- Grey handle of a toy ground tamper. A robot's soft fist grips one end; two yellow body shells hold the other.
- Datum: a point on the grip's axis in the fist; "ahead" is toward the tamper's body.
- Fist: a springy gap of 3.3 mm, about 11.5 mm through, made for a round bar of 3.6 mm. The bar is pushed in endways by a child.
- Shells: they close from left and right. They leave a trough 6.2 mm wide, its floor 4 mm below the axis, that ends 33.1 mm ahead. Under it is a slot 1.8 mm wide, from 13.9 to 31.1 mm ahead.
- Two 1.5 mm pins cross from shell to shell at 16.5 and 24 mm ahead, 8.3 mm below the axis.
- 70 N pull between fist end and body.
- 50,000 a year.

The shells already bring two cross pins, so the handle needs no glue: a thin keel hangs into their slot and the pins pass through it. In double shear the pull alone puts 70 / (4 × 1.77) = 10 MPa on them. But it runs 8.3 mm above them and tips the handle about the body's rear edge, 10 mm ahead. The pins hold it down 6.5 and 14 mm from that edge, the farther one with 70 × 8.3 × 14 / (6.5² + 14²) = 34 N. Together with its 35 N of the pull that makes 49 N, or 49 / (2 × 1.77) = 14 MPa; ABS shears at about 25 MPa. The keel is 1.6 mm thick, with 1.7 mm holes.

The bar is 3.6 mm across with a rounded end, so it finds the fist's gap. Toward the body it thickens to 4.6 mm, which about doubles its bending strength where a child's twist loads it most. It is back to 3.6 mm at 4.5 mm ahead, which leaves 12.9 mm for the fist.

The visible top is a 6 mm wide block that fills the trough. Pockets in its flanks, covered by the shells, leave a 1.6 mm web and take some bulk out of the thick end. Up to 3.4 mm stays solid above them, and the bar's root is 4.6 mm, so a slight sink can still show on top. It is one ABS moulding, grey in the resin, gated into the thick end's rear face, just under the bar. Under the keel nobody would see the mark, but its 1.6 mm freezes long before the root does and would cut off the packing.

CAD program (FreeCAD, mm):

```python
"""Tamper handle."""

import math
import FreeCAD as App
import Part
from FreeCAD import Vector

DRAFT = 1.0
PIN_D = 1.5
PIN_PLAY = 0.2
BAR_D, BAR_END_R = 3.6, 0.6
TAMPER_ROUNDS = (0.7, 0.5)  # corners, edges
TAMPER_PINS = [(-16.5, -8.3), (-24, -8.3)]
HANDLE = [(-9.6, -1.6), (-11.6, 2), (-13.4, 2), (-17, 1), (-19.4, -1.5), (-27, -1.6), (-28.2, -2.6), (-33, -2.7), (-33, -3.9), (-9.6, -3.9)]
HANDLE_HALF, HANDLE_END, KEEL = 3, 8.4, (-31, -14, -10.6, 0.8)  # keel: from, to, bottom, half thickness
HANDLE_CORE = (-17, -12.6, -2.7, -1.4)
BAR_ROOT_D, BAR_ROOT = 4.6, (-10.5, -4.5)  # the bar's thick root tapers between these


def polygon(points, x, inset=0, corner_r=0):
    """An anticlockwise outline in y and z, at x, with its sides moved in by inset."""
    corners = [Vector(x, y, z) for y, z in points]
    ends = []
    edges = []
    for i, corner in enumerate(corners):
        following = corners[(i + 1) % len(corners)]
        # inward normals of the sides before and after the corner
        n1 = Vector(1, 0, 0).cross((corner - corners[i - 1]).normalize())
        n2 = Vector(1, 0, 0).cross((following - corner).normalize())
        miter = (n1 + n2) * (1 / (1 + n1.dot(n2)))
        if corner_r:
            center = corner + miter * corner_r
            radius = corner_r - inset
            first = center - n1 * radius
            middle = center - (n1 + n2).normalize() * radius
            last = center - n2 * radius
            ends.append((first, last, Part.Arc(first, middle, last).toShape()))
        else:
            point = corner + miter * inset
            ends.append((point, point, None))
    for i, (first, last, arc) in enumerate(ends):
        if arc:
            edges.append(arc)
        edges.append(Part.LineSegment(last, ends[(i + 1) % len(ends)][0]).toShape())
    return Part.Wire(edges)


def oblong(a0, a1, b0, b1):
    return [(a0, b0), (a1, b0), (a1, b1), (a0, b1)]


def plate(points, start, end, corner_r=0, taper=DRAFT):
    """An outline in y and z, drawn out along x from start to end with draft."""
    inset = abs(end - start) * math.tan(math.radians(taper))
    return Part.makeLoft([polygon(points, start, 0, corner_r), polygon(points, end, inset, corner_r)], True, True)


def bar(start, end):
    """A tool's bar along y, with a thick root and a rounded end."""
    r = BAR_D / 2
    points = [
        Vector(0, end, 0),
        Vector(0, start, 0),
        Vector(0, start, -r),
        Vector(0, BAR_ROOT[0], -BAR_ROOT_D / 2),
        Vector(0, BAR_ROOT[1], -r),
        Vector(0, end - BAR_END_R, -r),
    ]
    round_end = Vector(0, end, -(r - BAR_END_R))
    k = BAR_END_R * math.sqrt(0.5)
    round_middle = Vector(0, end - BAR_END_R + k, -(r - BAR_END_R + k))
    edges = [Part.LineSegment(a, b).toShape() for a, b in zip(points, points[1:])]
    edges.append(Part.Arc(points[-1], round_middle, round_end).toShape())
    edges.append(Part.LineSegment(round_end, points[0]).toShape())
    return Part.Face(Part.Wire(edges)).revolve(Vector(0, 0, 0), Vector(0, 1, 0), 360)


def make_tamper_handle():
    front, back, bottom, half = KEEL
    root = HANDLE[1][0] - 0.5
    part = plate(HANDLE, 0, HANDLE_HALF)
    part = part.fuse(plate(oblong(front, back, bottom, HANDLE[-1][1] + 1), 0, half, TAMPER_ROUNDS[0]))
    # cored where the shells cover it
    part = part.cut(plate(oblong(*HANDLE_CORE), HANDLE_HALF + 1, half, TAMPER_ROUNDS[1]))
    part = part.fuse(part.mirror(Vector(0, 0, 0), Vector(1, 0, 0))).removeSplitter()
    part = part.fuse(bar(root, HANDLE_END)).removeSplitter()
    for y, z in TAMPER_PINS:
        part = part.cut(Part.makeCylinder((PIN_D + PIN_PLAY) / 2, 4 * half, Vector(-2 * half, y, z), Vector(1, 0, 0)))
    return part


result = make_tamper_handle()
Part.show(result)
```
